- Hinge block of a drone's arresting hook: it joins the hook's rod to its pivot.
- Datum: the pivot's axis, hook stowed; the rod runs straight aft on the same level.
- Pivot: a 6 mm screw in two plastic bushes, pressed in from both sides, shanks 8 in diameter and 5.8 long.
- Rod end: a steel ferrule, 11 in diameter, with an M8 stud 10 long whose first 2 mm is relieved. Its shoulder seats 31 behind the pivot.
- Two springs act on a 3 mm cross pin, 27.8 behind the pivot and 7.1 above. Their coils leave 12.4 of width between them.
- After swinging 60° down, the block lands on a rubber-covered bar, 11 in diameter, centred 19 behind and 12 below the pivot as seen on the hook.
- Arrest pull 1,200 N along the rod. On landing against the bar, the rod whips with an estimated 17 N m.
- Outdoors. 60 a year.

A pull of 1,200 N and a sharp bending blow pass through a very small block. I mill it from 6061-T6 in side profile, 12 mm thick to fit between the springs.

The nose is rounded to 6.5 mm about an 8 mm reamed bore. That leaves 2.5 mm of wall: 1,200 / (2 x 2.5 x 12) = 20 MPa. The neck behind is 13 mm tall, so its underside meets the 11 mm bar squarely.

The M8 thread is 12 mm deep, so the 10 mm stud seats on its shoulder first, with about 8 mm engaged. Round the thread, the 12 x 13 mm neck takes 17 N m at about 55 MPa.

The last 6 mm flares to 21 mm tall, because the spring pin's hole would otherwise break out of the metal. Its 3.1 mm hole still has only about 1.6 mm to the thread and 1.7 to 1.8 mm to the edges. Those are the thinnest places, so that hole's position needs care.

CAD program (FreeCAD, mm):

```python
"""Hook knuckle."""

import math
import FreeCAD as App
import Part
from FreeCAD import Vector

KNUCKLE_W = 12
KNUCKLE_R = 6.5
KNUCKLE_L = 31
BUSH_D = 8
SPRING_WIRE = 2.2
SPRING_R = 14.5
SPRING_LEGS = (14, 25)
SPRING_ANGLES = (-10, 219)
FERRULE_THREAD = 8


def polar(r, angle, centre=(0, 0)):
    return centre[0] + r * math.cos(math.radians(angle)), centre[1] + r * math.sin(math.radians(angle))


def outline(points):
    """A face through corners (x, y), or (x, y, radius) where they are rounded."""
    corners = []
    for before, here, after in zip([points[-1], *points], points, [*points[1:], points[0]]):
        p, r = Vector(*here[:2], 0), here[2] if len(here) > 2 else 0
        u, v = (Vector(*before[:2], 0) - p).normalize(), (Vector(*after[:2], 0) - p).normalize()
        half = u.getAngle(v) / 2
        corners.append([p + u * (r / math.tan(half)), p + (u + v).normalize() * (r / math.sin(half) - r), p + v * (r / math.tan(half))] if r else [p])
    edges = []
    for a, b in zip(corners, [*corners[1:], corners[0]]):
        if len(a) == 3:
            edges.append(Part.Arc(*a).toShape())
        if (a[-1] - b[0]).Length > 1e-6:
            edges.append(Part.LineSegment(a[-1], b[0]).toShape())
    return Part.Face(Part.Wire(edges))


def rod(d, start, end):
    axis = Vector(*end) - Vector(*start)
    return Part.makeCylinder(d / 2, axis.Length, Vector(*start), axis)


def plate(face, thickness, holes=()):
    """A flat piece about its middle plane; holes are (x, y, diameter)."""
    piece = face.translated(Vector(0, 0, -thickness / 2)).extrude(Vector(0, 0, thickness))
    for x, y, d in holes:
        piece = piece.cut(rod(d, (x, y, -thickness / 2 - 1), (x, y, thickness / 2 + 1)))
    return piece


SPRING_PIN = polar(SPRING_LEGS[1] - 2, SPRING_ANGLES[1] - 90, polar(SPRING_R + SPRING_WIRE / 2 + 1.5, SPRING_ANGLES[1]))
KNUCKLE_THREAD = 12
SPRING_PIN_HOLE = 3.1

r, x = KNUCKLE_R, -KNUCKLE_L
face = outline([(r, -r, r - 0.01), (r, r, r - 0.01), (x + 6, r, 3.2), (x + 6, 10.5), (x, 10.5, 1), (x, -10.5, 1), (x + 6, -10.5), (x + 6, -r, 3.2)])
knuckle = plate(face, KNUCKLE_W, [(0, 0, BUSH_D), (*SPRING_PIN, SPRING_PIN_HOLE)])
knuckle = knuckle.cut(rod(FERRULE_THREAD, (x, 0, 0), (x + KNUCKLE_THREAD, 0, 0)))

result = knuckle
Part.show(result)
```
